Design the body that joins the two end brackets of a small servo motor, holds its stator and gives off about 19 W of copper loss to still air. Measured from its front end, it is 90 mm long. The front bracket's 66.98 mm spigot enters 4.5 mm, the rear one's 67.98 mm spigot likewise; each carries an O-ring. The stator, 68.09 mm across and 60 mm long, starts at 15 mm and reacts 2.9 N·m; a 2.5 mm pin at 66 mm, in the middle of the -x side, keys it. Four M4 screws pass at (±33.5, ±21.5), and a 2 mm dowel stands 3.5 mm into each end at (22, -30.5). M5 heads on a 90 mm circle need access at the front. A connection box sits on the -x side, 37.5 mm from the axis, with M3 screws at (y, depth) 8.8, 68.8 and -8.8, 75.2, an earth screw at 8.8, 75.2 and a 7 mm lead sleeve at 0, 80. The box's gasket, with a 26.3 mm square opening centred at 0, 72, seals round all of these and the pin. The outside stays within 76 mm square. Yearly need: 12,000.

Everything outside runs straight along the shaft, so an extruded 6063 profile gives ribs, corner flutes and screw passages in one step, without draft. It is sawn a little too long, bored, and faced to 90 mm within 0.05 mm, because its ends place the brackets and their bearings.

The profile is 75 mm square. The 12 mm corner flutes leave room for the M5 heads. The 2 mm ribs have grooves 1.5 mm deep in the middle, where the round bore comes closest and 2.0 mm of wall remains, and up to 4.5 mm farther out, where there is more metal. The +x side loses its two outermost grooves because they would break into the screw passages. The -x side stays flat for the box.

The front 15 mm is bored to 67 mm and the rest to 68 mm; the step stops the stator. With the housing heated, the stator drops in, and cold it is held by 0.09 mm of interference. The box's M3 threads go right through the wall, which is 4.7 mm thick there.

CAD program (CadQuery, mm):

```python
"""Housing. Its front end is at z = 0 and its rear end at z = -90, so the brief's depths are negative here.

LEAD_Z, LOCK_PIN_Z, STACK_FRONT and POWER_Z count from the front bracket's mounting face, which lies FLANGE_T ahead of the housing.
"""

import cadquery as cq

LEAD_IN = 0.5  # chamfer at both ends of the bore
DOWEL_L = 8
DOWEL_IN = 4.5
FLANGE_T = 10
BODY = 75
HOUSING_L = 90
FIN_W = 2
FIN_PLACES = (2.5, 7.5, 12.5, 18.5, 24.5)  # each side of the middle
GROOVE_DEPTHS = (1.5, 1.5, 1.5, 3.5, 4.5)  # from the middle outward
FIN_R = 0.5
FLUTE_AT, FLUTE_R = FIN_PLACES[-1] + FIN_W / 2, 8  # corner flutes, which clear the mounting bolts
TIE_X, TIE_Y, TIE_HOLE = 33.5, 21.5, 4.5  # frame screws
FRAME_DOWEL, FRAME_DOWEL_HOLE = (22, -30.5), 2.2  # clocks each bracket before its O-ring drags
FRONT_BORE, STATOR_BORE = 67, 68  # H6; the step between them stops the stator
LEAD_HOLE, LEAD_Z = 7, -90
LOCK_PIN_D = 2.5
LOCK_PIN_Z = -76
STACK_FRONT = -25
POWER_Z = -82
FLOOR_X, FLOOR_Y = 3.2, 8.8  # box screws and earth screw


def corners(x, y):
    return [(x, y), (-x, y), (-x, -y), (x, -y)]


TIES = corners(TIE_X, TIE_Y)
BOX_SCREWS, EARTH_SCREW = [(FLOOR_X, FLOOR_Y), (-FLOOR_X, -FLOOR_Y)], (-FLOOR_X, FLOOR_Y)
DOWEL_ROOM = DOWEL_L - DOWEL_IN + 0.3


def is_flute_root(edge):
    c = edge.Center()
    return abs(abs(c.x) - FLUTE_AT) < 1e-3 and abs(abs(c.y) - FLUTE_AT) < 1e-3


def extrusion():
    """The extruded section."""
    body = cq.Workplane("XY").rect(BODY, BODY).extrude(-HOUSING_L)
    body = body.cut(
        cq.Workplane("XY").pushPoints(corners(FLUTE_AT + 15, FLUTE_AT + 15)).rect(30, 30).extrude(-HOUSING_L)
    )
    # The underside repeats the top, the far side loses two grooves to the frame screws, and the power box's side is flat
    edges = [-FIN_PLACES[0], *FIN_PLACES]
    for angle, count in ((90, 5), (270, 5), (0, 4)):
        for inner, outer, depth in list(zip(edges, edges[1:], GROOVE_DEPTHS))[:count]:
            middle = (inner + outer) / 2
            grooves = (
                cq.Workplane("XY")
                .pushPoints([(BODY / 2, y) for y in {middle, -middle}])
                .rect(2 * depth, outer - inner - FIN_W)
                .extrude(-HOUSING_L)
                .rotate((0, 0, 0), (0, 0, 1), angle)
            )
            body = body.cut(grooves)
    body = body.edges("|Z").filter(lambda e: not is_flute_root(e)).fillet(FIN_R)
    body = body.edges("|Z").filter(is_flute_root).fillet(FLUTE_R)
    return body.cut(cq.Workplane("XY").pushPoints(TIES).circle(TIE_HOLE / 2).extrude(-HOUSING_L))


HOUSING_STEP = STACK_FRONT + FLANGE_T
PAD_HOLES = [(y, POWER_Z + FLANGE_T + z) for z, y in (*BOX_SCREWS, EARTH_SCREW)]

front, rear = FRONT_BORE / 2, STATOR_BORE / 2
bore = (
    cq.Workplane("XZ")
    .polyline([(0, 0), (front + LEAD_IN, 0), (front, -LEAD_IN), (front, HOUSING_STEP), (rear, HOUSING_STEP),
               (rear, LEAD_IN - HOUSING_L), (rear + LEAD_IN, -HOUSING_L), (0, -HOUSING_L)])
    .close()
    .revolve(360, (0, 0), (0, 1))
)
side_holes = (
    cq.Workplane("YZ")
    .workplane(offset=-BODY / 2)
    .pushPoints(PAD_HOLES)  # M3 for the power box and the earth screw, all inside the gasket
    .circle(3 / 2)
    .pushPoints([(0, LEAD_Z + FLANGE_T)])
    .circle(LEAD_HOLE / 2)
    .pushPoints([(0, LOCK_PIN_Z + FLANGE_T)])
    .circle(LOCK_PIN_D / 2)
    .extrude(10)
)
front_dowel = cq.Workplane("XY").moveTo(*FRAME_DOWEL).circle(FRAME_DOWEL_HOLE / 2).extrude(-DOWEL_ROOM)
rear_dowel = front_dowel.translate((0, 0, DOWEL_ROOM - HOUSING_L))

result = extrusion().cut(bore).cut(side_holes).cut(front_dowel).cut(rear_dowel)
```
